A slim hydraulic cylinder needs its rod guided, wiped and sealed where it leaves the front end. Positions run from the joint between the adapter and the cylinder head behind it.

- Rod: 12.68 mm over the chrome.
- Adapter, 25 mm thick ahead of the joint: 48 mm bore, with a recess 57 mm wide and 8 mm deep at the joint.
- Head: 32 mm bore, 14.2 mm deep behind the joint, with a flat floor.
- Front plate ahead of the adapter: 50 mm opening. Nothing may pass its face, 50 mm ahead of the joint.
- Bought items to house: press-in wiper 22.2 x 4, wrapped bush 15.08 x 19, U-cup 19.05 x 4.8, O-ring 29 x 2 mm.
- Oil pressure up to 100 bar from behind.
- 60 a year; it must come apart for new seals.

Oil at 100 bar pushes on the ring between the 32 mm bore and the rod with 6.8 kN, forwards. A 56 mm flange, 8 mm thick, takes that against the adapter at about 16 MPa, so the gland needs no screws: adapter and head trap it. That load suits 6061 aluminium, turned from bar and anodised.

The bore steps down from the front: 22.2 mm for the wiper, 15.08 mm for the bush, then 13 mm clear of the rod. Bush and wiper can both be pressed in from that side. The U-cup is too small to fold into a closed groove without harm, so its 19.05 mm seat opens at the rear and the head's floor closes it. The 14 mm tail leaves 0.2 mm to that floor, which makes sure that the flange seats first.

The O-ring sits in a groove on the tail, behind a tapered lead-in. The nose ends 40 mm ahead of the joint, 10 mm inside the plate's face.

CAD program (FreeCAD, mm):

```python
"""Fast gland. Z points rearward from the nose's end; the joint between adapter and head lies at z = 40."""

import FreeCAD as App
import Part
from FreeCAD import Vector

PLAY = 0.05  # comes off a spigot in a bored seat
PLATE_T = 25
ADAPTER_T = 25
FAST_ROD_D = 12.7
FAST_GLAND_D, FAST_GLAND_Y, FAST_RECESS, FAST_RECESS_L = 48, 10, 30, 1.5
FAST_FLANGE, FAST_FLANGE_T, FAST_TAIL, FAST_TAIL_L = 56, 8, 32, 14
ADAPTER_Y = PLATE_T
FAST_HEAD_Y = ADAPTER_Y + ADAPTER_T


def section(points, closed=False):
    """Half a lengthwise section from (diameter, z), closed on itself or along the axis."""
    points = list(points) if closed else [(0, points[0][1]), *points, (0, points[-1][1])]
    return Part.Face(Part.makePolygon([Vector(d / 2, 0, z) for d, z in points + points[:1]]))


def band(inner, outer, z0, z1):
    return section([(inner, z0), (outer, z0), (outer, z1), (inner, z1)], closed=True)


def stepped(start, *rows, edge=0.5, inside=False):
    """A turned contour from rows (diameter, end[, chamfer at its start, chamfer at its end]); a chamfer is a size or (deep, long)."""
    sign, points = -1 if inside else 1, []
    for k, (d, end, *chamfers) in enumerate(rows):
        corners = []
        for chamfer_size, neighbour in zip(chamfers or (edge, edge), (k - 1, k + 1)):
            proud = not 0 <= neighbour < len(rows) or sign * (d - rows[neighbour][0]) > 0.3
            corners.append((0, 0) if not proud else chamfer_size if isinstance(chamfer_size, tuple) else (chamfer_size, chamfer_size))
        (a, b), (c, e) = corners
        points += [(d - sign * 2 * a, start), (d, start + b), (d, end - e), (d - sign * 2 * c, end)]
        start = end
    return [p for p, q in zip(points, points[1:] + [None]) if p != q]


def revolve(face):
    return face.revolve(Vector(0, 0, 0), Vector(0, 0, 1), 360)


def turn(outside, inside, grooves):
    """Revolves a round piece: outside, bore, outer grooves."""
    shape = revolve(section(outside)).cut(revolve(section(inside)))
    for root, z0, z1 in grooves:
        shape = shape.cut(revolve(band(root, max(d for d, _ in outside) + 2, z0, z1)))
    return shape


FAST_NOSE_L = FAST_HEAD_Y - FAST_GLAND_Y
FAST_GLAND_L = FAST_NOSE_L + FAST_TAIL_L
FAST_WIPER_D, FAST_SEAL_D, FAST_BUSH_D, FAST_BUSH_L = 22.2, 19.05, 15.08, 19

gland = turn(stepped(0, (FAST_GLAND_D - PLAY, FAST_NOSE_L - FAST_FLANGE_T, 1, 0), (FAST_FLANGE, FAST_NOSE_L), (FAST_TAIL - PLAY, FAST_GLAND_L, 0, (0.6, 2))),
             stepped(0, (FAST_RECESS, FAST_RECESS_L), (FAST_WIPER_D, FAST_RECESS_L + 4), (FAST_BUSH_D, FAST_RECESS_L + 5 + FAST_BUSH_L),
                     (FAST_ROD_D + 0.3, FAST_GLAND_L - 6, 0, 0), (FAST_SEAL_D, FAST_GLAND_L), inside=True),
             grooves=[(29, FAST_NOSE_L + 5, FAST_NOSE_L + 7.8)])

result = gland
Part.show(result)
```
